This is the piston of a single-acting air cylinder in a miniature gripper. Distances are forward from the cylinder's floor, with the piston at rest on it.

- Cylinder: steel, 12 H8. Air at up to 8 bar enters through a 9.5 mm recess in the floor.
- Seal: a bought U-cup, 12 × 7 × 2.55 mm, stretched on from the rear.
- Push rod: hardened steel, 4.98 mm across to 6.8 mm, then a knurled stem of 4.04 mm that ends at 1.6 mm. It runs in its own bearing and takes 90 N.
- Return spring: 9.8 mm outside, 0.65 mm wire, bearing at 6.0 mm; it needs centring.
- Travel: 3.49 mm, ended by a fixed sleeve 8 mm across whose end is at 10.29 mm.
- 5 to 60 °C, up to 4 cycles a second.

We need 2,000 a year.

Light weight helps at four cycles a second, and the rod has its own bearing, so the piston needs no hard running surface. I turn it from acetal rod in one chucking.

Floor and sleeve fix the length: 10.29 − 3.49 = 6.8 mm. The front land is 11.85 mm across, so it stays free when the acetal is damp and warm. The rear land is 11.7 mm with a tapered edge, because the seal is stretched over it. Between them the groove is 3 mm wide with a 7 mm root.

A nose 8 mm across and 0.8 mm long centres the spring, whose inside is 8.5 mm, and meets the sleeve at the end of travel.

The rod's stem presses into a 4.0 mm hole, 5.2 mm deep. Its end bears on the floor: 90 N on a 3.4 mm circle is about 10 MPa. The hole leaves 1.5 mm of wall under the groove.

The model, in FreeCAD:

```python
"""Piston. The end of its nose is the origin, and Y runs back toward the cylinder's floor."""

import FreeCAD as App
import Part
from FreeCAD import Vector

EDGE = 0.2
LEAD_IN = 0.3
BORE_D, FLOOR_Y = 12, 35  # cylinder 12 H8, and its floor's distance from the housing's front rim
SLEEVE_D = 8  # lengthens the push rod's bearing, centres the piston spring and stops the piston
STEM_HOLE_D, STEM_L, STEM_LEAD = 4, 5.2, 0.8  # the stem's end bears on the floor of its seat
PISTON_D, LAND_L = BORE_D - 0.15, 1.5  # still free when the acetal is damp and at 60 C
NOSE_D, NOSE_L, STEM_SINK = SLEEVE_D, 0.8, 5.2  # the nose centres the spring
GROOVE_D, GROOVE_W = 7, 3
BACK_LAND_D = 11.7  # the seal is stretched over it
GROOVE_Y = FLOOR_Y - LAND_L - GROOVE_W
PISTON_Y = GROOVE_Y - LAND_L
NOSE_Y = PISTON_Y - NOSE_L

front, groove, back = PISTON_Y - NOSE_Y, GROOVE_Y - NOSE_Y, FLOOR_Y - NOSE_Y
points = [
    (NOSE_D / 2 - LEAD_IN, 0), (NOSE_D / 2, LEAD_IN), (NOSE_D / 2, front),
    (PISTON_D / 2 - EDGE, front), (PISTON_D / 2, front + EDGE), (PISTON_D / 2, groove),
    (GROOVE_D / 2, groove), (GROOVE_D / 2, groove + GROOVE_W), (BACK_LAND_D / 2, groove + GROOVE_W),
    (BACK_LAND_D / 2, back - STEM_LEAD), (BACK_LAND_D / 2 - LEAD_IN, back), (0, back),
    # Seat of the push rod's stem
    (0, STEM_L), (STEM_HOLE_D / 2, STEM_L), (STEM_HOLE_D / 2, (STEM_SINK - STEM_HOLE_D) / 2), (STEM_SINK / 2, 0),
]
profile = Part.Face(Part.makePolygon([Vector(x, y, 0) for x, y in points + points[:1]]))
piston = profile.revolve(Vector(0, 0, 0), Vector(0, 1, 0), 360)

result = piston
Part.show(result)
```
